- Shelf in a drone's nose for electronics, about 1 kg in all.
- Datum: centreline at the front face of a cross member; x across, y forward, z from the shelf's underside.
- Cross member: M4 threads at x = ±104, z = 46 and 94.
- On top: a sealed box on four M3 screws at x = ±46, y = 11 and 95, its floor 4 mm up; a camera on M3 screws from below at x = ±24, y = 137.
- Below: a chin cover on M4 screws at x = ±108, y = 45; a radar on M4 at x = ±28, y = 69 and 95, with its 3 mm lead at x = 0, y = 94.
- The nose narrows: half-width 185 mm at y = 70, 80 mm at y = 150.
- Flight vibration and damp. 400 a year.

The shelf hangs from one end, so its edges need depth. I cut it from 1.5 mm 5052 and bend up a side flange 66 mm long on each edge. Near the cross member each flange grows taller and turns in as a 60 mm high foot. Its two screws are 48 mm apart in height, which holds the overhang better than a single row would.

In front of the flanges the plate tapers to 100 mm wide, to follow the nose.

The box, chin cover and radar use clinched nuts in the deck, so each comes off from one side. The M4 nuts stand 2 mm high and fit under the box's 4 mm gap. The camera has plain 3.4 mm holes, since its threads are in its own body. A 12 mm hole takes a grommet for the radar's lead.

The part in FreeCAD (millimetres):

```python
"""Nose deck, drawn where it sits in the drone: forward is -y, the cross member's front face is at y = -334.9 and the deck's underside at z = 445.5."""

import math
import FreeCAD as App
import Part
from FreeCAD import Vector

SIDES = (1, -1)
CLEAR = {3: 3.4, 4: 4.5, 5: 5.5, 6: 6.6, 8: 9}


def sin(degrees):
    return math.sin(math.radians(degrees))


def cos(degrees):
    return math.cos(math.radians(degrees))


def across_x(half):
    return half + [(-x, y, *r) for x, y, *r in reversed(half) if x]


def outline(corners, place):
    """A face through corners (x, y) on the plane of place; a third number rounds that corner."""
    points = [place.multVec(Vector(c[0], c[1], 0)) for c in corners]
    bends = []
    for k, (corner, point) in enumerate(zip(corners, points)):
        radius = corner[2] if len(corner) > 2 else 0
        if not radius:
            bends.append((point, None, point))
            continue
        back = (points[k - 1] - point).normalize()
        on = (points[(k + 1) % len(points)] - point).normalize()
        half = back.getAngle(on) / 2
        crown = point + (back + on).normalize() * (radius / math.sin(half) - radius)
        reach = radius / math.tan(half)
        bends.append((point + back * reach, crown, point + on * reach))
    edges = []
    for (start, crown, end), (following, _, _) in zip(bends, bends[1:] + bends[:1]):
        if crown is not None:
            edges.append(Part.Arc(start, crown, end).toShape())
        edges.append(Part.LineSegment(end, following).toShape())
    return Part.Face(Part.Wire(edges))


def pad(corners, thickness, place):
    """Extrudes an outline from the plane of place."""
    return outline(corners, place).extrude(place.Rotation.multVec(Vector(0, 0, thickness)))


def bend(corners, centre, axis):
    """A quarter turn of the sheet's edge, a rectangle through four points."""
    edge = Part.Face(Part.makePolygon(corners + corners[:1]))
    return edge.revolve(centre, axis, 90)


CLINCH = {3: (4.2, 6.3, 1.5), 4: (5.4, 7.9, 2)}  # self-clinching nuts: shank, body, height

HINGE_Y = 285
HINGE_Z = 512  # front
HINGE_TILT = 6  # all hinge pins lean aft, which levels the four motors
BOLT_SHIFT = 14
CROSS_Y = -HINGE_Y - BOLT_SHIFT * cos(HINGE_TILT)
CROSS_Z = HINGE_Z + BOLT_SHIFT * sin(HINGE_TILT)
CROSS_W = 36
DECK_SCREWS = [(104, z) for z in (26, -22)]
GROMMET_D = 12
BOX_SCREWS = [(a * 46, b * 42) for a in SIDES for b in SIDES]

SHEET_T = 1.5
BEND_R = 2 * SHEET_T  # outside of the bends
CAMERA_Z = 466
CAMERA_H = 38
FOOT_H, FOOT_EDGE = 60, 7

NOSE_DECK_Z = CAMERA_Z - CAMERA_H / 2 - SHEET_T
FRONT_BOX_AT = (0, -388)
CAMERA_SCREWS = [(s * 24, -472) for s in SIDES]
CHIN_SCREWS = [(s * 108, -380) for s in SIDES]
RADAR_SCREWS, RADAR_WAY = [(s * 28, y) for s in SIDES for y in (-404, -430)], (0, -429)

CHEEK_X = 120  # outer face
CHEEK_L, CHEEK_TIP = 66, 12
FACE_Y = CROSS_Y - CROSS_W  # the cross member's front face
near, far = FACE_Y - 4, FACE_Y - 4 - CHEEK_L
bend_x = CHEEK_X - BEND_R
bend_y = FACE_Y - BEND_R
bend_z = NOSE_DECK_Z + BEND_R

# Deck
deck = pad(across_x([(bend_x, near), (bend_x, far), (50, -484, 6)]), SHEET_T,
           App.Placement(Vector(0, 0, NOSE_DECK_Z), App.Rotation()))
holes = [(FRONT_BOX_AT[0] + x, FRONT_BOX_AT[1] + y, CLINCH[3][0]) for x, y in BOX_SCREWS]
holes += [(*p, CLEAR[3]) for p in CAMERA_SCREWS]
holes += [(*p, CLINCH[4][0]) for p in CHIN_SCREWS + RADAR_SCREWS]
holes += [(*RADAR_WAY, GROMMET_D)]
deck = deck.cut([Part.makeCylinder(d / 2, SHEET_T + 0.2, Vector(x, y, NOSE_DECK_Z - 0.1)) for x, y, d in holes])

# A deck's side flange; its near end turns in as a foot on the cross member.
middle = CROSS_Z + (DECK_SCREWS[0][1] + DECK_SCREWS[1][1]) / 2
low, high = middle - FOOT_H / 2, middle + FOOT_H / 2

deck_bend = bend(
    [Vector(bend_x, far, NOSE_DECK_Z), Vector(bend_x, near, NOSE_DECK_Z),
     Vector(bend_x, near, NOSE_DECK_Z + SHEET_T), Vector(bend_x, far, NOSE_DECK_Z + SHEET_T)],
    Vector(bend_x, 0, bend_z), Vector(0, -1, 0))

# Drawn in (y, z)
cheek = pad(
    [(near, bend_z), (bend_y, low), (bend_y, high), (bend_y - 12, high, 6),
     (far, bend_z + CHEEK_TIP, 4), (far, bend_z)],
    SHEET_T, App.Placement(Vector(CHEEK_X - SHEET_T, 0, 0), App.Rotation(Vector(1, 1, 1), 120)))

foot_bend = bend(
    [Vector(CHEEK_X - SHEET_T, bend_y, low), Vector(CHEEK_X, bend_y, low),
     Vector(CHEEK_X, bend_y, high), Vector(CHEEK_X - SHEET_T, bend_y, high)],
    Vector(bend_x, bend_y, 0), Vector(0, 0, 1))

# Drawn in (x, z)
foot_x = DECK_SCREWS[0][0] - FOOT_EDGE
foot = pad(
    [(bend_x, low), (bend_x, high), (foot_x, high, 4), (foot_x, low, 4)],
    SHEET_T, App.Placement(Vector(0, FACE_Y, 0), App.Rotation(Vector(1, 0, 0), 90)))
foot = foot.cut([Part.makeCylinder(CLEAR[4] / 2, SHEET_T + 0.2, Vector(x, FACE_Y + 0.1, CROSS_Z + up), Vector(0, -1, 0))
                 for x, up in DECK_SCREWS])

flange = [deck_bend, cheek, foot_bend, foot]
flange += [part.mirror(Vector(0, 0, 0), Vector(1, 0, 0)) for part in flange]

result = deck.multiFuse(flange).removeSplitter()
Part.show(result)
```
